- Upper half of a small gearbox in a window cleaning robot. With the housing below it closes in worm, worm wheel and motor, and holds the inner end of the axle pin.
- Datum: axle pin's axis and the joint face with the housing (z 0).
- Pin: 3 mm, ends at z 6. Worm wheel: 21 mm across, teeth to z 1.6, hub to z 3.3.
- Worm: 8 mm across, axis in the joint face at y 13.5, from x -12 to 5.
- Motor on the same axis: 24.4 mm can with flats 18.4 mm apart, parallel to the joint; 37 mm long, front at x -15.5, nose 6.4 mm. Terminals and an encoder follow behind its tail.
- Housing bosses for 2.2 mm screws: (-24, -3.8), (12.4, 13), (-57, 26).
- Worm thrust and tooth load: about 20 N at peak. Greased. 80,000 a year.

Hardly anything slides on this piece, so ABS will do, injection moulded with both rooms open toward the joint and no slides.

The two rooms have different heights. Worm and wheel need 4 mm, so their roof is at 5 mm; the motor's flat is at 9.2 mm, so its roof is at 10.2 mm. Walls are 1.6 mm, and 1.8 mm round the motor.

The can rests in two saddles 1.5 mm thick, cut to its round and its flats. The flats stop it turning, and the room's end walls take the worm's 20 N of thrust. The front wall has half of a 6.6 mm hole for the nose, the rear wall half of a 16 mm one for the terminals.

A 6.5 mm boss hangs from the roof to 0.2 mm above the wheel's hub. It seats the pin over 2.5 mm, and its end keeps the wheel from climbing out of mesh. Three ears, 2 mm thick, take the screws.

The part in FreeCAD (millimetres):

```python
"""Gear cover. The origin is on the axle pin's axis; the joint face, z 0 in the brief, is at z 26 here."""

import math
import FreeCAD as App
import Part
from FreeCAD import Vector

WALL = 2
THIN = 1.5
DRAFT, LOW_DRAFT = 1, 0.6
PLAY, SEAM = 0.2, 0.1  # at the motor's nose and the wheel's hub; at the ends of motor and pin
SMALL_CLEAR = 2.5
SMALL_BOSS = 4.8
PIN_D = 3
DRIVE_PIN_L = 45
IDLER_PIN_L = 26
HUB_D = 6.5
MODULE = 0.5
WORM_WHEEL_TEETH = 40
SPLIT_Z = 26
WORM_WHEEL_END = 29.3
BARREL_R, GEAR_WALL, GEAR_ROOF = 11.8, 1.6, 31
WORM_PITCH_D = 7
WORM_Y = (WORM_PITCH_D + MODULE * WORM_WHEEL_TEETH) / 2
MOTOR_D = 24.4
MOTOR_FLATS = 18.4
MOTOR_L = 37
MOTOR_NOSE = (6.4, 1.7)
MOTOR_X = -15.5
MOTOR_ROOM, WORM_ROOM, SADDLES = MOTOR_D + 1.2, (8, 5), [MOTOR_X - 6.5, MOTOR_X - MOTOR_L + 5.5]
ENCODER_D = 18
GEAR_SCREWS = [((-24, -3.8), (-24, -0.2)), ((12.4, 13), (8.6, 13)), ((-57, 26), (-53.3, 26))]  # screw, and its tie to the wall


def lean(height, angle=DRAFT):
    """How far a wall of that height leans."""
    return abs(height) * math.tan(math.radians(angle))


def drafted_block(x0, x1, y0, y1, height, angle=DRAFT):
    """A block on the joint face, with its walls leaning in toward the top."""
    d = lean(height, angle)
    # a wedge narrows along y, so it is made lying down and then stood up
    wedge = Part.makeWedge(x0, SPLIT_Z, -y1, -y1 + d, x0 + d,
                           x1, SPLIT_Z + height, -y0, -y0 - d, x1 - d)
    return wedge.rotated(Vector(0, 0, 0), Vector(1, 0, 0), 90)


def rod(d, z0, z1, x=0, y=0):
    """A plain cylinder from z0 to z1."""
    return Part.makeCylinder(d / 2, z1 - z0, Vector(x, y, z0))


def motor_rod(d, x0, x1):
    """A plain cylinder on the motor's axis, its ends measured from the motor's front."""
    return Part.makeCylinder(d / 2, x1 - x0, Vector(MOTOR_X + x0, WORM_Y, SPLIT_Z), Vector(1, 0, 0))


def motor_room(grow):
    """The low and high x and the low and high y of the motor's room."""
    return (MOTOR_X - MOTOR_L - SEAM - grow, MOTOR_X + SEAM + grow,
            WORM_Y - MOTOR_ROOM / 2 - grow, WORM_Y + MOTOR_ROOM / 2 + grow)


def gear_room(grow, height):
    """The room of the worm wheel and the worm."""
    r = BARREL_R + grow
    barrel = Part.makeCone(r, r - lean(height), height, Vector(0, 0, SPLIT_Z))
    worm = drafted_block(MOTOR_X + WALL - grow, WORM_ROOM[0] + grow,
                         WORM_Y - 2 * WORM_ROOM[1] - grow, WORM_Y + WORM_ROOM[1] + grow, height)
    return barrel.fuse(worm).removeSplitter()


def screw_ears():
    ears = []
    for screw, tie in GEAR_SCREWS:
        ears.append(rod(SMALL_BOSS, SPLIT_Z, SPLIT_Z + WALL, *screw))
        start, end = Vector(*screw, SPLIT_Z), Vector(*tie, SPLIT_Z)
        along = (end - start).normalize() * (WALL / 2)
        side = Vector(-along.y, along.x, 0)
        outline = Part.Wire([
            Part.LineSegment(start + side, end + side).toShape(),
            Part.Arc(end + side, end + along, end - side).toShape(),
            Part.LineSegment(end - side, start - side).toShape(),
            Part.LineSegment(start - side, start + side).toShape(),
        ])
        ears.append(Part.Face(outline).extrude(Vector(0, 0, WALL)))
    return ears


def motor_seat():
    """The cradle that the housing and the gear cover close round the motor's can; the flats keep it from turning."""
    can = motor_rod(MOTOR_D, WALL - MOTOR_L, -WALL)
    flats = Part.makeBox(3 * MOTOR_L, 2 * MOTOR_D, MOTOR_FLATS,
                         Vector(MOTOR_X - 2 * MOTOR_L, WORM_Y - MOTOR_D, SPLIT_Z - MOTOR_FLATS / 2))
    return [
        can.common(flats),
        motor_rod(MOTOR_NOSE[0] + PLAY, 0, WALL + 1),
        motor_rod(ENCODER_D - 2, -MOTOR_L - 4, -MOTOR_L),
    ]


motor_roof = SPLIT_Z + MOTOR_FLATS / 2 + 1

# outside
cover = gear_room(GEAR_WALL, GEAR_ROOF + GEAR_WALL - SPLIT_Z)
cover = cover.fuse(drafted_block(*motor_room(GEAR_WALL + PLAY), motor_roof + GEAR_WALL - SPLIT_Z))
cover = cover.multiFuse(screw_ears()).removeSplitter()

# rooms; the saddles stay standing between the motor's pockets
cover = cover.cut(gear_room(0, GEAR_ROOF - SPLIT_Z))
x0, x1, y0, y1 = motor_room(0)
for x in sorted(SADDLES) + [x1 + THIN / 2]:
    cover = cover.cut(drafted_block(x0, x - THIN / 2, y0, y1, motor_roof - SPLIT_Z, LOW_DRAFT))
    x0 = x + THIN / 2
for tool in motor_seat():
    cover = cover.cut(tool)

# hub, with the pin's hole and a lead-in at its mouth
mouth = WORM_WHEEL_END + PLAY
cover = cover.fuse(rod(HUB_D, mouth, GEAR_ROOF + GEAR_WALL + 1)).removeSplitter()
cover = cover.cut(rod(PIN_D, mouth, DRIVE_PIN_L - IDLER_PIN_L / 2 + SEAM))
cover = cover.cut(Part.makeCone(PIN_D / 2 + 0.3, PIN_D / 2 - 0.1, 0.4, Vector(0, 0, mouth)))

for screw, tie in GEAR_SCREWS:
    cover = cover.cut(rod(SMALL_CLEAR, SPLIT_Z, SPLIT_Z + WALL, *screw))

result = cover.removeSplitter()
Part.show(result)
```
